- Seals the upright side edges of an incubator's chamber against its clear lid, one at the left and one at the right. 800 a year.
- Seat: a flat metal rim, 12 mm wide, outwards from the chamber's inner wall. The shut lid's face lies parallel to it, 6 mm away.
- Datum: the strip's lower end, 1 mm above the chamber floor. At 251 mm the rim bends back by 45°, and a sloping strip, 8.5 mm wide and high, carries on from there.
- A level strip on the sill butts against the inner flank over the lowest 8.5 mm. That flank lies in line with the chamber's inner wall.
- A hand pushes the lid shut against its stiff hinges. After that only the lid's weight and strut press the seals: 5.6 N m about the hinge, of which the door switch takes 1 N m. The rest must keep 2.15 m of seal flattened.
- Chamber at 20 to 60 °C, damp, shut for up to a week.

With so little force to close the lid, softness decides the section.

- **Section:** a hollow bulb, 8.5 mm across with a 0.5 mm wall. In the 6 mm gap it is flattened by 2.5 mm, which also takes up small errors in lid and rim. The thin wall bends; a solid cord of this size would hold the lid off.
- **Foot:** 5 mm wide and flat, because a round bulb would touch the rim along a line only and could not be stuck down.
- **Material:** silicone of 40 Shore A, which stays soft and springs back after a week squeezed in the warmth.
- **Ends:** the lower one is square. The upper one is cut at 22.5°, half of the 45° bend, so it meets the sloping strip face to face. The strip is 251 mm long at the foot and 3.5 mm longer at the crest.
- **One piece for both sides:** the section is symmetrical, so it fits left and right.
- **Making:** cut from self-adhesive strip, which needs no mould.

The model, in FreeCAD:

```python
"""Front gasket."""

import FreeCAD as App
import Part
from FreeCAD import Vector
import math

Z = Vector(0, 0, 1)
DEPTH = 565
TOP_Z = 695
BOTTOM_Z = 18
KNEE_Z = 435
TOP_Y = TOP_Z - KNEE_Z  # the upper front slopes at 45 degrees
PROFILE = [(0, BOTTOM_Z), (DEPTH, BOTTOM_Z), (DEPTH, TOP_Z), (TOP_Y, TOP_Z), (0, KNEE_Z)]
LINER_T = 1
LINER_X = 236.7
SILL_Y = 12
DECK_Z = 177
FLOOR_Z = DECK_Z + LINER_T
GASKET_D = 8.5
GASKET_FOOT = 5
GASKET_WALL = 0.5
GASKET_MITRE = 22.5


def beside(points, d):
    """The corners of a run of lines, moved d to its left."""
    points = [Vector(*p) for p in points]
    ways = [(b - a).normalize() for a, b in zip(points, points[1:])]
    return [p + Z.cross(u + v) * (d / (1 + u.dot(v))) for p, u, v in zip(points, ways[:1] + ways, ways + ways[-1:])]


def inset(corners, d):
    return beside([corners[-1], *corners, corners[0]], d)[1:-1]


GASKET_KNEE = inset(PROFILE, SILL_Y)[4]
GASKET_LENGTHS = {"cross": 2 * LINER_X, "front": GASKET_KNEE.y - FLOOR_Z - 1, "slope": 350}
length = GASKET_LENGTHS["front"]
mitre = GASKET_MITRE

r = GASKET_D / 2
foot_x = GASKET_FOOT / 2
foot_y = r - math.sqrt(r**2 - foot_x**2)  # where the foot meets the round
right = Vector(foot_x, foot_y, 0)
left = Vector(-foot_x, foot_y, 0)
outline = Part.Wire([
    Part.Arc(right, Vector(0, GASKET_D, 0), left).toShape(),
    Part.makeLine(left, Vector(-foot_x, 0, 0)),
    Part.makeLine(Vector(-foot_x, 0, 0), Vector(foot_x, 0, 0)),
    Part.makeLine(Vector(foot_x, 0, 0), right),
])
strip = Part.Face(outline).extrude(Vector(0, 0, length + GASKET_D))
strip = strip.cut(Part.makeCylinder(r - GASKET_WALL, length + 3 * GASKET_D, Vector(0, r, -GASKET_D)))

# the mitred end rises towards +y
slope = math.tan(math.radians(mitre))
waste = Part.Face(Part.makePolygon([
    Vector(-GASKET_D, -GASKET_D, length - GASKET_D * slope),
    Vector(-GASKET_D, 2 * GASKET_D, length + 2 * GASKET_D * slope),
    Vector(-GASKET_D, 2 * GASKET_D, length + 2 * GASKET_D),
    Vector(-GASKET_D, -GASKET_D, length + 2 * GASKET_D),
    Vector(-GASKET_D, -GASKET_D, length - GASKET_D * slope),
])).extrude(Vector(2 * GASKET_D, 0, 0))

result = strip.cut(waste)
Part.show(result)
```
